Design the pin that keeps a drone's wing from sliding off its tubes. It stands out of the wing's root face and enters the body as the wing is pushed on.

Take the joint face as zero. On the wing's side there is a plastic web 2.5 mm thick with a 4.2 mm hole, and behind it a trapped M4 locknut 5 mm high. On the body's side the pin passes a 7.3 mm hole. A sprung steel plate, 1 mm thick, lies between 2.5 and 3.9 mm from zero. It has an 8.4 mm hole whose centre rests 2 mm below the pin's axis and can rise by 2 mm. The pin must lift this plate by itself, let it drop and then hold. Free depth in the body is 14.5 mm.

In a rough landing the wing may pull with 100 N. It gets wet and is used for years. 2,000 a year, and it must be possible to tighten it from the root face.

A round part with a thread, a groove and a point is a turning job. Stainless steel 303 cuts freely and resists rust in wet grass.

The body is 7 mm in diameter, for the 7.3 mm hole, and stands out 12.2 mm. At rest the plate's hole reaches 4.2 − 2 = 2.2 mm above the axis. The tip has a radius of only 1 mm, so it enters, and a 5 mm long cone then lifts the plate.

The groove runs from 2.5 to 4.2 mm and is 4 mm in diameter. The plate drops round it with 0.2 mm to spare and overlaps the full diameter by 3.5 − 2.2 = 1.3 mm. The 1.7 mm width lets the 1 mm plate fall in surely; the price is 0.7 mm of end play. At 100 N the neck carries 100 / 12.6 = 8 MPa in tension. The plate bears on the upper side of the shoulder only, about (2.2 + 3.5) / 2 = 2.85 mm off the axis, so the neck also bends: 100 × 2.85 / 6.28 = 45 MPa. Together that is 53 MPa, about a quarter of the 200 MPa or so at which 303 yields.

An M4 stud, 8 mm long, passes web and nut with 0.5 mm over. A 2 mm cross hole at 6 mm takes a tommy bar for tightening.

The model, in CadQuery:

```python
"""Lock pin."""

import cadquery as cq

WEB = 2.5
PIN_D, PIN_L, PIN_CONE, GROOVE_D, GROOVE_W, PIN_STUD = 7, 12.2, (2, 5), 4, 1.7, (4, 8)
PIN_TOMMY = (2, 6)

r, stud = PIN_D / 2, PIN_STUD[0] / 2
pin = (
    cq.Workplane("XZ")
    .polyline([
        (0, -PIN_STUD[1]), (stud - 0.5, -PIN_STUD[1]), (stud, 0.5 - PIN_STUD[1]), (stud, 0),
        (r, 0), (r, WEB), (GROOVE_D / 2, WEB),
        (GROOVE_D / 2, WEB + GROOVE_W), (r, WEB + GROOVE_W),
        (r, PIN_L - PIN_CONE[1]), (PIN_CONE[0] / 2, PIN_L), (0, PIN_L),
    ])
    .close()
    .revolve(360, (0, 0), (0, 1))
)
tommy = (
    cq.Workplane("YZ")
    .workplane(offset=-PIN_D)
    .center(0, PIN_TOMMY[1])
    .circle(PIN_TOMMY[0] / 2)
    .extrude(2 * PIN_D)
)
pin = pin.cut(tommy)  # for a tommy bar

result = pin
```
